This is the pressure body of a rodless air cylinder. A piston inside drives a carriage on top through a full-length opening. Heights are from the base, widths from the middle.

- Piston: 32 mm bore, axis 32 high, 8 bar.
- End caps: 52 mm square, 415 mm apart, with 31.8 × 5.5 mm spigots carrying O-rings. Four M5 screws on a 41 mm square centred 26 high reach in 10.2 mm.
- Sealing band, fitted from inside: lips 9.2 wide at the bore, body 5.1 wide, catches 5.7 wide at 50.75 high, top at 51.4.
- Dust strip: 8 × 0.15 mm, flush with the top at 52.
- Carriage: runners bear 5.1 to 12.3 either side with 315 N; guide necks 4.8 wide pass the opening.
- Air transfer between the caps: 6.5 mm way, 8 to the rear, 10.5 high, with a 10 mm face seal.
- Switch T-slots on three faces: 5.2 mouth, 6.5 inside, 5 deep.
- Clamps grip anywhere along it.

-20 to 80 °C. 1,200 a year.

Nearly everything here runs the full length, so I extrude it in 6063-T6 and let the die form bore, air way, T-slots and V-grooves for the clamps. A second air way mirrors the first and keeps the section symmetric.

An open slot would let the bore distort in extrusion. A 0.9 mm web therefore closes it until a 6 mm wide cut opens it. Below that cut the slot is 5.2 mm wide, which leaves 0.2 mm each side of the guide necks. It widens to 6 mm above 50.5 mm, and the band's catches hook behind that ridge. At the bore a tapered seat, 9 mm wide, takes the lips. A recess 8.6 mm wide and 0.15 mm deep sinks the dust strip flush.

Pressure bends the wall most below the bore's axis, so the weight-saving hollows lie above it. The ends get 30° lead-ins for the O-rings and M5 threads 12 mm deep. Hard anodising protects the sliding faces.

CAD program (CadQuery, mm):

```python
"""Barrel."""

from math import radians, tan
import cadquery as cq

BORE = 32
STROKE = 300
END_TO_CENTRE = 77.5  # end face to carriage centre at the end of the stroke
SQUARE = 52
HALF = SQUARE / 2
CORNER_R = 2.5
CAP_T = 20
LENGTH = STROKE + 2 * END_TO_CENTRE
BARREL_L = LENGTH - 2 * CAP_T
BORE_Z = 32
BOLT_SQUARE = 41
DRILL_POINT = 118
M5, M5_PITCH, M5_DRILL = 5, 0.8, 4.2
VEE_FROM, VEE_TO, VEE_DEPTH = 13.8, 20.3, 4.8  # clamping grooves, from the middle of each face
VEE_ROOT_FROM, VEE_ROOT_TO = 15, 16.5
VEE_REBATE = 0.7
SENSOR_Z = 21.5
SENSOR_FLARE = 6.4  # width of a switch slot at the face
SENSOR_MOUTH, SENSOR_W, SENSOR_LIP, SENSOR_DEPTH = 5.2, 6.5, 1.4, 5
SENSOR_ENTRY_L = 28  # notch in the rear and bottom slots, which lets slide-in switches in as well
BULGE_FROM_Z, LEDGE_Z, LEDGE_DEPTH = 34.5, 28.7, 3.4
EDGE_R = 0.5
VOID_R = 1
VOIDS = [  # one side's weight-saving hollows, as (y, z); below the bore's axis, where pressure bends the wall most, the only hollows are the air ways
    [(6.5, 50.2), (12.2, 50.2), (13.2, 44.6)],
    [(18.4, 32), (22, 32), (24, 35), (24, 38), (17.4, 39)],
]
GALLERY_Y, GALLERY_Z, GALLERY_D = 8, 10.5, 6.5
SEAT_W, SEAT_TOP_W, SEAT_Z = 9, 6.2, 48.7  # tapered seat of the inner band
SLOT_W, SLOT_TOP_W, RIDGE_Z, RIDGE_RISE = 5.2, 6, 50.5, 0.4
BRIDGE_Z = 51.1  # underside of the web that closes the slot as extruded; the cutter passes below it
SEAT_EDGE_Z = BORE_Z + ((BORE / 2) ** 2 - (SEAT_W / 2) ** 2) ** 0.5
BORE_LEAD_IN = 0.8
BARREL_TAP_DEPTH = 12
STRIP_W = 8
STRIP_T, STRIP_PLAY = 0.15, 0.3
EDGE_BREAK = 0.3
RAMP_ANGLE = 30  # of the lead-ins
BOLTS = [(y * BOLT_SQUARE / 2, HALF + z * BOLT_SQUARE / 2) for z in (1, -1) for y in (-1, 1)]


def point_length(d):
    """Length of a twist drill's point."""
    return d / 2 / tan(radians(DRILL_POINT / 2))


def aim(at, along):
    """Puts a piece's origin at a point, with its z along a direction."""
    return cq.Plane(origin=at, normal=along).location


def hole(at, along, d, depth, point=True, mouth=0):
    """The room that a drill leaves: full size to depth, with or without its point, and with a 45 degree mouth."""
    lip = [(d / 2 + mouth, 0), (d / 2, mouth)] if mouth else [(d / 2, 0)]
    room = (
        cq.Workplane("XZ")
        .polyline([(0, 0), *lip, (d / 2, depth), (0, depth + point_length(d) * point)])
        .close()
        .revolve(360, (0, 0), (0, 1))
    )
    return room.val().moved(aim(at, along))


def tap_drill_depth(depth, pitch):
    return depth + 2 * pitch


def both_sides(half):
    """An outline that is symmetric about its first coordinate."""
    return half + [(-a, b) for a, b in reversed(half) if a]


def round_corners(wire, points, r):
    """Rounds the corners of an outline that lie at the given points."""
    corners = [min(wire.Vertices(), key=lambda v: (v.Center() - cq.Vector(*p)).Length) for p in points]
    return wire.fillet2D(r, corners)


def barrel_half_section():
    """One half of the extrusion's section, as (y, z)."""
    # A web closes the slot, which keeps the bore round until it is milled open

    def vee(side):
        return [(side * VEE_FROM, 0), (side * VEE_ROOT_FROM, VEE_DEPTH), (side * VEE_ROOT_TO, VEE_DEPTH), (side * VEE_TO, 0)]

    def side_vee(side):
        *rest, (edge, _) = sorted(vee(side))
        return [(HALF - depth, HALF + z) for z, depth in rest] + [
            (HALF - VEE_REBATE, HALF + edge - VEE_REBATE / 2), (HALF - VEE_REBATE, HALF + edge + VEE_REBATE / 2), (HALF, HALF + edge + VEE_REBATE / 2)]

    tee = [(SENSOR_W / 2, SENSOR_DEPTH), (SENSOR_W / 2, SENSOR_LIP), (SENSOR_MOUTH / 2, SENSOR_LIP), (SENSOR_MOUTH / 2, (SENSOR_FLARE - SENSOR_MOUTH) / 2),
           (SENSOR_FLARE / 2, 0)]
    side_tee = [(HALF - depth, SENSOR_Z - z) for z, depth in reversed(tee)] + [(HALF - depth, SENSOR_Z + z) for z, depth in tee]
    lower = [(0, SENSOR_DEPTH), *tee, *vee(1), (HALF, 0), *side_vee(-1), *side_tee, (HALF, LEDGE_Z), (HALF - LEDGE_DEPTH, LEDGE_Z)]
    upper = [(HALF, BULGE_FROM_Z), *side_vee(1), (HALF, SQUARE), *[(y, SQUARE - depth) for y, depth in reversed(vee(1))], (0, SQUARE)]
    slot = [(SEAT_W / 2, SEAT_EDGE_Z), (SEAT_TOP_W / 2, SEAT_Z), (SLOT_W / 2, SEAT_Z), (SLOT_W / 2, RIDGE_Z), (SLOT_TOP_W / 2, RIDGE_Z + RIDGE_RISE),
            (SLOT_TOP_W / 2, BRIDGE_Z)]

    straights = cq.Wire.makePolygon([cq.Vector(*p) for p in upper + lower])
    bulge = cq.Edge.makeTangentArc(cq.Vector(*upper[0]), cq.Vector(0, -1, 0), cq.Vector(*lower[-1]))
    outline = cq.Wire.assembleEdges([*straights.Edges(), bulge])
    outline = round_corners(outline, [(HALF, 0), (HALF, SQUARE)], CORNER_R)
    outline = round_corners(outline, [(HALF, HALF + VEE_FROM)], CORNER_R / 2)
    sharp = [*vee(1), *[(y, SQUARE - depth) for y, depth in vee(1)], *side_vee(-1)[:3], *side_vee(1)[1:3], *lower[-2:],
             tee[0], *side_tee[4:6]]
    outline = round_corners(outline, sharp, EDGE_R)

    section = cq.Sketch().face(outline)
    for void in VOIDS:
        hollow = cq.Wire.makePolygon([cq.Vector(*p) for p in void], close=True)
        section = section.face(round_corners(hollow, void, VOID_R), mode="s")
    slot_outline = both_sides(slot)
    return (
        section
        .push([(GALLERY_Y, GALLERY_Z)]).circle(GALLERY_D / 2, mode="s").reset()
        .push([(0, BORE_Z)]).circle(BORE / 2, mode="s").reset()
        .polygon([*slot_outline, slot_outline[0]], mode="s")
    )


def sensor_entries():
    """Where the rear and bottom switch slots meet the right end, and the way into them."""
    return [((BARREL_L / 2, HALF, SENSOR_Z), (0, -1, 0)), ((BARREL_L / 2, 0, 0), (0, 0, 1))]


barrel = (
    cq.Workplane("YZ")
    .placeSketch(barrel_half_section())
    .extrude(BARREL_L / 2, both=True)
    .mirror("XZ", union=True)
)

for width, depth in [(SLOT_TOP_W, SQUARE - RIDGE_Z - RIDGE_RISE), (STRIP_W + 2 * STRIP_PLAY, STRIP_T)]:
    barrel = barrel.cut(
        cq.Workplane("XY", origin=(0, 0, SQUARE - depth)).box(BARREL_L, width, depth, centered=(True, True, False))
    )

for mouth, inward in sensor_entries():
    barrel = barrel.cut(
        cq.Workplane(cq.Plane(origin=mouth, xDir=(1, 0, 0), normal=inward))
        .center(-SENSOR_ENTRY_L, 0)
        .box(SENSOR_ENTRY_L, SENSOR_W, SENSOR_LIP, centered=(False, True, False))
    )

for end in (-1, 1):
    x, inward = end * BARREL_L / 2, (-end, 0, 0)
    lead_in = cq.Solid.makeCone(
        BORE / 2 + BORE_LEAD_IN,
        BORE / 2 - BORE_LEAD_IN,
        2 * BORE_LEAD_IN / tan(radians(RAMP_ANGLE)),
        cq.Vector(x, 0, BORE_Z),
        cq.Vector(*inward),
    )
    barrel = barrel.cut(cq.Workplane(obj=lead_in))
    for y, z in BOLTS:
        thread = hole((x, y, z), inward, M5, BARREL_TAP_DEPTH, point=False, mouth=EDGE_BREAK)
        drilling = hole((x, y, z), inward, M5_DRILL, tap_drill_depth(BARREL_TAP_DEPTH, M5_PITCH))
        barrel = barrel.cut(cq.Workplane(obj=thread)).cut(cq.Workplane(obj=drilling))

result = barrel
```
